- Carries a cable clamp beside the elbow of a robot arm.
- Datum: centre of a four-screw pattern on a flat, upright side face of the elbow. x runs forward, y down, z out from the face.
- Threads in the elbow: four M8 at x = ±20, y = ±25.
- Clamp: stands on a plane facing forward at x = 51. Its two M5 screws enter at y = ±43, z = 114. It covers 104 mm in y and 36 in z.
- The clamp's screws reach 6 mm past its seat, and nothing can be held behind them.
- Cable pull: about 100 N in any direction.
- Dust and splashes.
- Quantity: 1,500 yearly.

The two faces stand at right angles, so one bend joins them. The plate is laser-cut from 5 mm S235. That thickness gives an M5 thread six turns, so the clamp screws straight into the bracket without nuts.

The upright flange is 104 wide, the same as the clamp, and ends at z = 136, just past the clamp's edge at 132. The foot narrows to 84 at its rear, where only the M8 screws need metal.

A forward pull of 100 N at z = 114 bends the foot most across its front M8 holes. The section there is (101 − 18) × 5² / 6 = 346 mm³, so 100 × 111 / 346 gives 32 MPa, and the clamp moves under 0.5 mm. Powder coating keeps rust off, with the threads masked.

CAD program (CadQuery, mm):

```python
"""Elbow bracket. The brief's datum lies at x = 235 here; y and z are the same."""

from math import cos, radians, sin
import cadquery as cq

CLEAR = {4: 4.5, 5: 5.5, 6: 6.6, 8: 9, 10: 11, 12: 13.5, 16: 17.5, 20: 22}

SADDLE_SPAN = 86

GEARBOX_FRONT = 272
BRACKET_T = 5
BRACKET_FIXINGS = [(215, -25), (215, 25), (255, -25), (255, 25)]
BRACKET_END = GEARBOX_FRONT + 4
BRACKET_FACE = BRACKET_END + 2 * BRACKET_T
BRACKET_TOP = 2 * BRACKET_T + 126


def mid_bend(r):
    """The middle of the bend's arc of radius r, in x and z."""
    return BRACKET_END + r * sin(radians(45)), 2 * BRACKET_T - r * cos(radians(45))


base = (
    cq.Workplane("XY")
    .polyline([(200, -42), (BRACKET_END - 10, -52), (BRACKET_END, -52),
               (BRACKET_END, 52), (BRACKET_END - 10, 52), (200, 42)])
    .close()
    .extrude(BRACKET_T)
    .edges("|Z and <X")
    .fillet(6)
)

# the inside radius is one thickness
flange = (
    cq.Workplane("XZ")
    .moveTo(BRACKET_END, 0)
    .threePointArc(mid_bend(2 * BRACKET_T), (BRACKET_FACE, 2 * BRACKET_T))
    .lineTo(BRACKET_FACE, BRACKET_TOP)
    .lineTo(BRACKET_FACE - BRACKET_T, BRACKET_TOP)
    .lineTo(BRACKET_FACE - BRACKET_T, 2 * BRACKET_T)
    .threePointArc(mid_bend(BRACKET_T), (BRACKET_END, BRACKET_T))
    .close()
    .extrude(52, both=True)
    .edges("|X and >Z")
    .fillet(8)
)

fixings = cq.Workplane("XY").pushPoints(BRACKET_FIXINGS).circle(CLEAR[8] / 2).extrude(BRACKET_T)

# M5 threads for the saddle, right through the flange
threads = (
    cq.Workplane("YZ", origin=(BRACKET_FACE, 0, 114))
    .pushPoints([(-SADDLE_SPAN / 2, 0), (SADDLE_SPAN / 2, 0)])
    .circle(5 / 2)
    .extrude(-(BRACKET_T + 3))
)

result = base.union(flange).cut(fixings).cut(threads)
```
